- Release lever of a drop-out fuse. Armed, it latches the fuse tube's toe and is held by the link's tail. When the link melts, it must free the toe and pull the tail out. Datum: its pivot; x toward the cap, z toward the tube.
- Pivot: a 5 mm pin across a slot 24 mm wide. The slot's end face, at x 9, stops the lever when sprung out, 155° from armed.
- Toe: a bar 23 mm wide, from x 3 to 8 and z 10 to 14. It pushes toward +z with 32 N, and harder for a moment on closing.
- Tube: mouth at x 10.5, axis at z 46.5. The tail, up to 6.5 mm thick, leaves here.
- Torsion spring round the pin: 14.2 mm across, 19.6 mm wide with its arbor; 214 N·mm when armed.
- Pull in the tail: at most 40 N.
- Rain and frost for 30 years. 20,000 a year.

The tail should hold only a light lever, while the lever takes the toe's push and the closing blow. Stamped 304 stainless, 1.52 mm thick, stays free of rust at the pivot without a coating that could clog it.

Two ears, 23.4 mm over the outside, run in the 24 mm slot. They leave 20.4 mm between them for the spring. The back's inner face is 7.5 mm from the pivot, just outside the coil.

Each ear ends in a hook that laps the toe by 3.5 mm, about 13.7 mm from the pivot. The toe is therefore free after some 15° of turn. A longer lap would hold on longer and add rubbing.

The back is bent by 55°, which brings its end in front of the tube's mouth when armed. A fork there, 8 mm wide and 6 deep, takes the tail about 39 mm from the pivot. Spring and toe together turn the lever with (214 + 32 x 4.75) = 366 N·mm, so the tail holds roughly 10 N.

The part in build123d (millimetres):

```python
"""Flipper."""

from math import atan2, cos, degrees, dist, radians, sin, tan
from build123d import *

DRAFT = 1.5
STRIP_CORNER = 3
HANGING = (Align.CENTER, Align.CENTER, Align.MAX)
HEEL_SEAT = 10
ANVIL_X = 9
SLOT_W = 24
FLIPPER_PIN = 5
PIVOT_PLAY = 0.3
TOE_X = 3
TOE_T = 4


def run(start, *legs):
    """Corners of a path: each leg is a length and a heading."""
    points = [start]
    for length, heading in legs:
        points.append((points[-1][0] + length * cos(radians(heading)), points[-1][1] + length * sin(radians(heading))))
    return points


FLIP = 155
FLIPPER_T, FLIPPER_W, FLIPPER_BEND = 1.52, SLOT_W - 0.6, 1.6
FLIPPER_L, FORK_L, FORK_ANGLE, FORK_W, FORK_DEPTH = 19, 35, 55, 8, 6
FLIPPER_BACK, BACK_W = ANVIL_X - FLIPPER_T, FLIPPER_W - 2 * (FLIPPER_T + FLIPPER_BEND)
FLIPPER_PATH = run((ANVIL_X - FLIPPER_T / 2, 0), (FLIPPER_L, -90), (FORK_L, -90 - FORK_ANGLE))
EAR_ROOT, EAR_L, EAR_R, LATCH_LAP, LATCH_T = FLIPPER_BACK - FLIPPER_BEND, 16, 5.5, 3.5, 4.5
LATCH_Z = HEEL_SEAT + TOE_T - (FLIPPER_W / 2 - FLIPPER_T) * tan(radians(DRAFT))
LATCH = [(0.5, LATCH_Z, 1), (TOE_X + LATCH_LAP, LATCH_Z, 0.8), (TOE_X + LATCH_LAP, LATCH_Z + LATCH_T, 3), (-3, LATCH_Z + LATCH_T, 5)]  # as armed
EAR = [(EAR_ROOT, EAR_R, 5), (-EAR_R, EAR_R, 5), *[(*run((0, 0), (x, FLIP), (z, FLIP + 90))[2], r) for x, z, r in LATCH], (EAR_ROOT, -EAR_L, 0)]


def rounded(corners):
    """A face through corners (x, y, radius)."""
    with BuildSketch(mode=Mode.PRIVATE) as face:
        with BuildLine():
            Polyline([c[:2] for c in corners], close=True)
        make_face()
        for x, y, radius in corners:
            if radius:
                fillet(face.vertices().sort_by_distance((x, y, 0))[0], radius)
    return face.sketch


def mirrored(side):
    """A face through corners (x, y, radius) and their images across X."""
    return rounded([*side, *[(x, -y, r) for x, y, r in reversed(side) if y]])


def strip(path, thickness, width, radius, start=None, end=None):
    """Strip bent along a middle line in XZ. start and end shape its ends: corners (back from the end, y, radius), from the edge inward."""
    with BuildPart(mode=Mode.PRIVATE) as bent:
        with BuildLine(Plane.XZ) as middle:
            FilletPolyline(path, radius=radius + thickness / 2)
        with BuildSketch(Plane.XY.offset(path[0][1])), Locations((path[0][0], 0)):
            Rectangle(thickness, width)
        sweep(path=middle.wire())
        for place, side in ((on_leg(path, 0, 0), start), (on_leg(path, len(path) - 2, dist(*path[-2:])), end)):
            fillet(bent.faces().sort_by_distance(place.position)[0].edges().sort_by(SortBy.LENGTH)[:2], STRIP_CORNER)
            if side:
                with BuildSketch(place):
                    add(mirrored([(-1, side[0][1] + 1, 0), (side[0][0], side[0][1] + 1, 0), *side]))
                extrude(amount=thickness, both=True, mode=Mode.SUBTRACT)
    return bent.part


def on_leg(path, leg, along):
    """A place on a leg of a path, z square to the strip and upward."""
    (x0, z0), (x1, z1) = path[leg:leg + 2]
    heading = degrees(atan2(z1 - z0, x1 - x0))
    x, z = run((x0, z0), (along, heading))[1]
    return Pos(x, 0, z) * Rot(0, (90 - heading) % 180 - 90, 0)


with BuildPart() as flipper:
    with BuildSketch(Plane.XZ.offset(BACK_W / 2)), Locations((FLIPPER_BACK, 0)):
        Rectangle(FLIPPER_T, EAR_L, align=(Align.MIN, Align.MAX))
    revolve(axis=Axis((EAR_ROOT, -BACK_W / 2, 0), (0, 0, -1)), revolution_arc=90)
    with BuildSketch(Plane.XZ.offset(FLIPPER_W / 2)):
        add(rounded(EAR))
        Circle((FLIPPER_PIN + PIVOT_PLAY) / 2, mode=Mode.SUBTRACT)
    extrude(amount=FLIPPER_T, dir=(0, 1, 0))
    mirror(about=Plane.XZ)
    with Locations((FLIPPER_PATH[0][0], 0, 0)):
        Box(FLIPPER_T, BACK_W, EAR_L, align=HANGING)
    add(strip(FLIPPER_PATH, FLIPPER_T, BACK_W, FLIPPER_BEND))
    with BuildSketch(on_leg(FLIPPER_PATH, 1, FORK_L)):
        SlotOverall(2 * FORK_DEPTH, FORK_W)
    extrude(amount=FLIPPER_T, both=True, mode=Mode.SUBTRACT)

result = flipper.part
```
